- Body of a small servo motor: it holds the wound stator, joins front and rear pieces 83.5 mm apart, and carries heat outward. Datum: front face and axis.
- Stator: steel, Ø48.07 × 45 mm, starting 13 mm back and entering from the rear. It must not turn under 3 N m with everything at 100 °C.
- Front piece: pilot Ø46.97 × 4 mm with O-ring; four M2 screws at (23.3, 15.9) and its quarter turns, 4.8 mm deep.
- Rear piece: pilot Ø47.97 × 4 mm with O-ring; four M2.5 screws at (±19.8, ±19.8), 5.5 mm deep.
- A Ø2 dowel at (−15.9, −23.3) enters each end by 3 mm.
- Four M5 mounting screws at (±22.3, ±22.3) have their heads, Ø8.5 × 5 mm, just behind the front face. A key must reach them.
- Outside within 60 mm square, IP65.
- The windings run at 230 V. The earth lead ends on the rear piece, and this body carries the earth on to the front piece through its end faces.
- 1,500 a year.

The outside can keep one section from end to end, so the body is a length of hollow 6063-T6 extrusion, bored in one chucking and painted on the outside only. Both end faces stay bare, because the earth passes through them.

The 48 mm bore grips the stator by 0.07 mm. Aluminium grows more than steel, yet at 100 °C 0.07 − 11 × 10⁻⁶ × 80 × 48 = 0.03 mm of grip remains. At 13 mm from the front the bore drops to 47 mm, and this 0.5 mm shoulder sets the stator's position.

The thinnest wall beside the stator is 2.5 mm. Four ball-ended flutes, 9 mm across, make room for the M5 heads and leave 3 mm to the stator bore. The corners are turned to 61 mm over the first 70 mm. At the rear they stay at 64.5 mm, which leaves 3 mm outside the M2.5 threads.

Both bore mouths taper over 0.8 mm, so the O-rings enter without being cut. Two shallow grooves run along each of two sides.

The part in CadQuery (millimetres):

```python
"""Housing. Its front face lies on z = 0, and +Z runs to the rear.

Sizes ending in _AT count from the motor's mounting face, 7.5 mm ahead of that front face.
"""

from math import cos, radians, sin
import cadquery as cq

SQUARE = 53
HOUSING_AT = 7.5
SHIELD_AT = 91
CORNER_D = 64.5
GROOVE_Y, GROOVE_W, GROOVE_DEPTH, GROOVE_R = 12, 5, 0.8, 0.4
SCREW_XY = (23.3, 15.9)
SCREW_D = 2
SCREW_THREAD = 6
DOWEL_XY = (-15.9, -23.3)
DOWEL_D = 2
DOWEL_DEPTH = 3.5
PITCH = {1.6: 0.35, 2: 0.4, 2.5: 0.45, 3: 0.5}
SEAL_LEAD_R, SEAL_LEAD_L = 0.3, 0.8
BOLT_CIRCLE = 63
HOUSING_L = SHIELD_AT - HOUSING_AT
WAIST_D, WAIST_END_AT, CONE_END_AT, WAIST_BLEND = 61, 77.5, 80.5, 6
FLUTE_D, FLUTE_L = 9, 15
FRONT_BORE, STATOR_D = 47, 48
TIE_R = 28
TIE_D = 2.5
TIE_THREAD = 6.5
STACK_AT = 20.5


def polar(r, angle):
    return r * cos(radians(angle)), r * sin(radians(angle))


def quarter_turns(x, y):
    return [(x, y), (-y, x), (-x, -y), (y, -x)]


SCREW_POINTS = quarter_turns(*SCREW_XY)
BOLT_POINTS = quarter_turns(*polar(BOLT_CIRCLE / 2, 45))
TIE_POINTS = quarter_turns(*polar(TIE_R, 45))


def turned(*points):
    """A turned shape, from the radius and height of each corner."""
    return cq.Workplane("XZ").polyline(points).close().revolve(360, (0, 0), (0, 1))


def tap_drill(d, thread):
    """Radius and depth of the drilled hole under a blind thread."""
    return (d - PITCH[d]) / 2, thread + 2 * PITCH[d]


def pins(points, r, depth, z=0):
    """Round cutters at the points, from height z; a negative depth runs down."""
    return cq.Workplane("XY", origin=(0, 0, z)).pushPoints(points).circle(r).extrude(depth)


def body():
    """The extruded section with its grooves."""
    side, floor = SQUARE / 2, GROOVE_W / 2 - GROOVE_DEPTH
    groove = (
        cq.Workplane("XY")
        .polyline([
            (side, GROOVE_Y - GROOVE_W / 2),
            (side, GROOVE_Y + GROOVE_W / 2),
            (side - GROOVE_DEPTH, GROOVE_Y + floor),
            (side - GROOVE_DEPTH, GROOVE_Y - floor),
        ])
        .close()
        .extrude(HOUSING_L)
        .mirror("XZ", union=True)
        .mirror("YZ", union=True)
    )
    reach = GROOVE_Y + GROOVE_W
    return (
        cq.Workplane("XY")
        .rect(SQUARE, SQUARE)
        .extrude(HOUSING_L)
        .intersect(cq.Workplane("XY").circle(CORNER_D / 2).extrude(HOUSING_L))
        .cut(groove)
        .edges("|Z")
        .edges(cq.selectors.BoxSelector((-SQUARE, -reach, 0), (SQUARE, reach, HOUSING_L)))
        .fillet(GROOVE_R)
    )


waist, cone, shoulder = WAIST_END_AT - HOUSING_AT, CONE_END_AT - HOUSING_AT, STACK_AT - HOUSING_AT
housing = body()

# Corners turned down to the waist
housing = housing.cut(
    turned((WAIST_D / 2, 0), (CORNER_D, 0), (CORNER_D, cone), (CORNER_D / 2, cone), (WAIST_D / 2, waist))
    .edges("%CIRCLE")
    .edges(">>Z[-2]")
    .fillet(WAIST_BLEND)
)

# Stator seat and pilot bores
housing = housing.cut(turned(
    (0, 0), (FRONT_BORE / 2 + SEAL_LEAD_R, 0), (FRONT_BORE / 2, SEAL_LEAD_L), (FRONT_BORE / 2, shoulder), (STATOR_D / 2, shoulder),
    (STATOR_D / 2, HOUSING_L - SEAL_LEAD_L), (STATOR_D / 2 + SEAL_LEAD_R, HOUSING_L), (0, HOUSING_L)))

# Flutes for the heads of the M5 mounting screws and a ball-end key
housing = housing.cut(pins(BOLT_POINTS, FLUTE_D / 2, FLUTE_L))
housing = housing.cut(cq.Workplane("XY", origin=(0, 0, FLUTE_L)).pushPoints(BOLT_POINTS).sphere(FLUTE_D / 2))

housing = housing.cut(pins(SCREW_POINTS, SCREW_D / 2, SCREW_THREAD))
drill_r, drill_depth = tap_drill(SCREW_D, SCREW_THREAD)
housing = housing.cut(pins(SCREW_POINTS, drill_r, drill_depth))

housing = housing.cut(pins(TIE_POINTS, TIE_D / 2, -TIE_THREAD, HOUSING_L))
drill_r, drill_depth = tap_drill(TIE_D, TIE_THREAD)
housing = housing.cut(pins(TIE_POINTS, drill_r, -drill_depth, HOUSING_L))

housing = housing.cut(pins([DOWEL_XY], DOWEL_D / 2, DOWEL_DEPTH))
housing = housing.cut(pins([DOWEL_XY], DOWEL_D / 2, -DOWEL_DEPTH, HOUSING_L))

result = housing
```
